- Turns the drum that shows OPEN or CLOSED on a circuit breaker's front, by joining it to the shaft that drives the contacts.
- Datum: the drum's axis; x rearward, z up, in mm.
- Drum end: a steel shoulder, 6.95 in diameter, 20 from the axis. With the breaker open it stands at (−14.1, 14.1). It leaves 6.2 between drum and screw head.
- Shaft end: a steel pin, 8 in diameter, at (95.8, 8.4) open and (124.1, 7.5) closed.
- Between these two states the drum must turn by about 90°.
- Closing takes about 60 ms. The only load is the light plastic drum.
- Room: a fixed 10 mm rod crosses the link's plane at (80.6, 26.7). The head of the drum's pivot screw, 11 in diameter about the drum's axis, reaches 0.7 into that plane. The off button's well, in the breaker's front cover, crosses it too; its lower rear edge is at (−4, 26.7).
- Indoors, up to 40 °C outside the cabinet, and without regular greasing.
- 300 a year.

The two pins set the length: from (−14.1, 14.1) to (95.8, 8.4) is 110.1 mm. With that length the closed position puts the drum's pin at about 45°, a quarter turn from its 135° when open.

I cut the link from 6 mm acetal sheet by laser. Acetal runs dry on steel pins, and it is light: about 8 cm³ × 1.4 = 11 g, where steel would weigh 63 g. That matters when the link is jerked along within 60 ms.

It is a plain straight bar, 12 mm wide with round ends. At that width it keeps more than 5 mm from the fixed rod in both end positions. It comes nearer to the head of the drum's pivot screw, which it passes by 1.9 mm when open. It comes nearest to the off button's well, midway between the two: its end reaches 20 + 6 = 26 mm from the drum's axis, and the well's edge is 27 mm from it, which leaves 1 mm. The holes are 7.2 and 8.2 mm, which gives 0.25 and 0.2 mm of play, so small errors of position don't bind it. That leaves 1.9 mm of wall at the larger eye.

At 6 mm thick it has 0.2 mm of side play under the screw's head. But extruded acetal sheet sold as 6 mm is usually 0.2 to 0.7 mm thicker, which would use up that play or jam the link. So the sheet must be planed to 6 mm, +0/−0.1, before it is cut.

The part in FreeCAD (millimetres):

```python
"""Flag link, lying flat: its drum end's hole is about the origin, its shaft end lies toward +x, and z is its thickness.

The points below are (rearward, up) from the breaker's datum; STATE_FLAG is the drum's axis.
"""

import math
import FreeCAD as App
import Part
from FreeCAD import Vector


def polar(radius, angle, about=(0, 0)):
    return about[0] + radius * math.cos(math.radians(angle)), about[1] + radius * math.sin(math.radians(angle))


FLAG_Z = 221
POLE_SHAFT = (138, 262)
MAIN_ARM, MAIN_WAY = 36, -115  # the shaft end's pin when open: its distance and angle from the axis of the shaft that drives the contacts
MAIN_PIN = polar(MAIN_ARM, MAIN_WAY, POLE_SHAFT)
STATE_FLAG = (27, FLAG_Z)
FLAG_PIN = polar(20, 135, STATE_FLAG)

SHOULDER_D = 7
length = math.dist(FLAG_PIN, MAIN_PIN)
bores = (SHOULDER_D + 0.2, 8.2)
r = 6
thick = 6

rim = Part.Wire([
    Part.LineSegment(Vector(0, -r, 0), Vector(length, -r, 0)).toShape(),
    Part.Arc(Vector(length, -r, 0), Vector(length + r, 0, 0), Vector(length, r, 0)).toShape(),
    Part.LineSegment(Vector(length, r, 0), Vector(0, r, 0)).toShape(),
    Part.Arc(Vector(0, r, 0), Vector(-r, 0, 0), Vector(0, -r, 0)).toShape(),
])
link = Part.Face(rim).extrude(Vector(0, 0, thick))
for x, d in zip((0, length), bores):
    link = link.cut(Part.makeCylinder(d / 2, thick + 2, Vector(x, 0, -1)))

result = link
Part.show(result)
```
